A drone's flight board needs the lower half of a case. The board is 58 x 53 x 1.6 mm, with 2.5 mm holes at the corners of a 51 x 43 mm rectangle. Solder joints stand up to 3 mm out of its underside.

The cover comes from above. On the four hole axes it has bosses that press on the board, with pilots for 2.2 x 9.5 mm tapping screws whose heads are 4.2 mm across and 1.8 mm high. Cover and base should meet near the level of the board, so that the side-entry sockets on top open through the cover's rim.

Underneath, a 44 x 36 mm foam tape pad sticks the case to the frame, so nothing may stand out below. The free area there is 80 x 66 mm. The load is little more than the board's own weight. 3,000 a year, in dry air near 35 °C.

A light, thin-walled tray with four posts is a plain moulding. I use ABS with 1.5 mm walls and 2° of draft.

At the rim it measures 65 x 57 mm, which leaves 2 mm at the board's ends and 0.5 mm along its sides, and it is 7 mm deep. The posts hold the board 4 mm above the inner floor, so the 3 mm solder joints hang free. The board's top then lies 0.1 mm above the rim, and sockets on it are open to the side.

The screws go in from below. Each post is hollow: a 4.8 mm well, 4 mm deep, swallows the head, and the underside stays flat for the tape. The 1.5 mm left at the top of the well carries the head. After this and the board, 6.4 mm of screw is left for the cover's boss.

Small fillets at the feet of the posts keep them from cracking off.

The part in CadQuery (millimetres):

```python
"""Controller base."""

import cadquery as cq

DRAFT = 1
FLIGHT_HOLES = (51, 43)
CASE_SIZE = (65, 57)
CASE_WALL = 1.5
CASE_BASE_H = 7
CASE_SEAT = 5.5
CASE_CORNER = 4
CASE_CLEAR = 2.5


def corners(x, y):
    return [(x, y), (-x, y), (-x, -y), (x, -y)]


def rounded_box(width, depth, radius):
    return cq.Sketch().rect(width, depth).vertices().fillet(radius)


CASE_POSTS = corners(FLIGHT_HOLES[0] / 2, FLIGHT_HOLES[1] / 2)


def case_shell(height):
    """The lower half of the controller's case, open at z = 0."""
    cavity = (
        cq.Workplane("XY")
        .placeSketch(rounded_box(CASE_SIZE[0] - 2 * CASE_WALL, CASE_SIZE[1] - 2 * CASE_WALL, CASE_CORNER - CASE_WALL))
        .extrude(-(height - CASE_WALL), taper=2 * DRAFT)
    )
    return (
        cq.Workplane("XY")
        .placeSketch(rounded_box(*CASE_SIZE, CASE_CORNER))
        .extrude(-height, taper=2 * DRAFT)
        .faces("<Z")
        .edges()
        .fillet(1.2)
        .cut(cavity)
    )


floor = cq.Workplane("XY", origin=(0, 0, -CASE_BASE_H))

posts = (
    floor.workplane(offset=CASE_WALL)
    .pushPoints(CASE_POSTS)
    .circle(7.4 / 2)
    .extrude(CASE_SEAT - CASE_WALL, taper=2 * DRAFT)
)
head_holes = floor.pushPoints(CASE_POSTS).circle(4.8 / 2).extrude(CASE_SEAT - CASE_WALL, taper=DRAFT)
screw_holes = floor.pushPoints(CASE_POSTS).circle(CASE_CLEAR / 2).extrude(CASE_SEAT)

base = case_shell(CASE_BASE_H).union(posts)
# The inside corners round the shell's floor and the posts
base = (
    base.faces(cq.selectors.NearestToPointSelector((0, 0, CASE_WALL - CASE_BASE_H)))
    .edges()
    .fillet(CASE_WALL / 3)
)
base = base.cut(head_holes).cut(screw_holes)

result = base
```
